- Front cover of a bench laboratory instrument. It carries the touchscreen above the door.
- It fits between two cheeks 352 mm apart, against a flat upright wall 4 mm thick. Datum: that wall's front face, the centre line, and heights above the bench.
- Screws come through the wall from behind, 3.5 mm tapping, 12 mm proud of it: at x = ±164, height 365, and at x = -50, heights 355 and 405.
- Screen: glass 155 x 86 mm, its centre at x = 74, 40 mm in front of the wall, height 364, leaning back 8°. Its body is 166 x 100 mm and starts 2.5 mm behind the glass. Four ears at 176 x 80 mm have their front faces 11 mm behind the glass and take 2.9 mm tapping screws from behind.
- The shut door's top edge is at height 298.5. Two door switches, 28 x 14 x 6 mm, sit above it at x = -130 and -70 and sense magnets through the part.
- Finger taps of about 1 N; wiped with ethanol.
- 300 a year, with little money for tooling.

At 300 a year a steel mould doesn't pay, so this is polyurethane cast in a two-part soft tool and painted. The shape is a shell open at the back with 4 mm walls, so the core leaves straight to the rear.

It is 351 mm wide, which leaves 0.5 mm at each cheek. The underside lies at 301.5, 3 mm above the door, and its 4 mm floor is thin enough for the door switches to sense through.

The window is 156 x 87 mm, 0.5 mm clear of the glass all round, with a 2 mm bevel down to it. Four 9 mm bosses reach back to the wall for the fixing screws. The screen's four bosses also run along the pull, but their screws must stand square to the leaning glass. Those pilot holes therefore lean 8° and are drilled afterwards in a jig. They end 4 mm short of the outer face. The bevel along the lower edge is deeper left of the screen.

The model, in CadQuery:

```python
"""Fascia. x runs from the centre line and z up from the bench; the wall's front face lies at y = 21, and the front looks to -y."""

import math
import cadquery as cq

HEIGHT = 426
WALL = 4
SEAM = 0.5
RECESS = 176
RECESS_Y = (12, 21)
FASCIA_Z, NOSE, FASCIA_TILT = 301.5, (-29, 307), 8
SCREEN_X, SCREEN_UP, SCREEN_W, SCREEN_H = 74, 57.5, 156, 87

TILT = math.radians(FASCIA_TILT)
FACE = cq.Plane(origin=(0, *NOSE), xDir=(1, 0, 0), normal=(0, -math.cos(TILT), math.sin(TILT)))
SCREEN = cq.Plane(origin=FACE.toWorldCoords((SCREEN_X, SCREEN_UP, 0)), xDir=(1, 0, 0), normal=FACE.zDir)

# Tapping screws: diameter, length and spots
FASCIA_SCREW_D, FASCIA_SCREW_L = 3.5, 16
FASCIA_SCREWS = [(-164, 365), (164, 365), (-50, 355), (-50, 405)]  # x, z
SCREEN_SCREW_D, SCREEN_SCREW_L = 2.9, 9.5
SCREEN_SCREWS = [(x, y) for x in (-88, 88) for y in (-40, 40)]  # on the screen's plane


def pilot(d):
    """Diameter of the pilot hole for a tapping screw."""
    return round(0.8 * d, 1)


def face_y(z):
    return NOSE[0] + (z - NOSE[1]) * math.tan(TILT)


def prism(points, x0, x1):
    """Extrudes an outline in y, z along X."""
    return cq.Workplane("YZ", origin=(x0, 0, 0)).polyline(points).close().extrude(x1 - x0)


def fascia_casting():
    half, back = RECESS - SEAM, RECESS_Y[1]
    body = prism(
        [(back, FASCIA_Z), (NOSE[0] + 5, FASCIA_Z), NOSE, (face_y(HEIGHT), HEIGHT), (back, HEIGHT)],
        -half, half,
    )
    body = body.edges(cq.selectors.NearestToPointSelector((0, face_y(HEIGHT), HEIGHT))).fillet(3)
    body = (
        body.faces("<X or >X").edges()
        .filter(lambda e: e.Center().y < back - 1 and e.Center().z > FASCIA_Z + 1)
        .chamfer(1.5)
    )

    bevel = [(NOSE[0] + 5, FASCIA_Z), (face_y(313), 313), (NOSE[0] - 5, FASCIA_Z)]  # deeper left of the screen
    body = body.cut(prism(bevel, -RECESS, -50))
    bevel_end = cq.Wire.makePolygon([cq.Vector(-50, y, z) for y, z in bevel], close=True)
    runout = cq.Solid.extrudeLinear(bevel_end, [], cq.Vector(30, -2, -6).normalized() * 40)
    body = body.cut(cq.Workplane(obj=runout))

    body = body.cut(prism(
        [
            (back, FASCIA_Z + WALL),
            (NOSE[0] + 8, FASCIA_Z + WALL),
            (face_y(313) + WALL, 313),
            (face_y(HEIGHT - WALL) + WALL, HEIGHT - WALL),
            (back, HEIGHT - WALL),
        ],
        WALL - half, half - WALL,
    ))

    for x, z in FASCIA_SCREWS:
        boss = cq.Workplane("XZ", origin=(x, back, z)).circle(4.5).extrude(back - face_y(z) - 2)
        body = body.union(boss)

    for x, y in SCREEN_SCREWS:  # bosses for the screen
        rim = cq.Wire.makeCircle(4, SCREEN.toWorldCoords((x, y, -13)), SCREEN.zDir)
        boss = cq.Solid.extrudeLinear(rim, [], cq.Vector(0, -10, 0))
        body = body.union(cq.Workplane(obj=boss))

    recess = (
        cq.Workplane(SCREEN).rect(SCREEN_W + 4, SCREEN_H + 4)
        .workplane(offset=-2).rect(SCREEN_W, SCREEN_H)
        .loft(ruled=True)
    )
    body = body.cut(recess)
    body = body.cut(cq.Workplane(SCREEN).box(SCREEN_W, SCREEN_H, 2.5 * WALL))

    fascia_holes = (
        cq.Workplane("XZ", origin=(0, back + WALL, 0))
        .pushPoints(FASCIA_SCREWS)
        .circle(pilot(FASCIA_SCREW_D) / 2)
        .extrude(FASCIA_SCREW_L + 1)
    )
    return body.cut(fascia_holes)


screen_holes = (
    cq.Workplane(SCREEN).workplane(offset=-14.5)
    .pushPoints(SCREEN_SCREWS)
    .circle(pilot(SCREEN_SCREW_D) / 2)
    .extrude(SCREEN_SCREW_L + 1)
)

result = fascia_casting().cut(screen_holes)
```
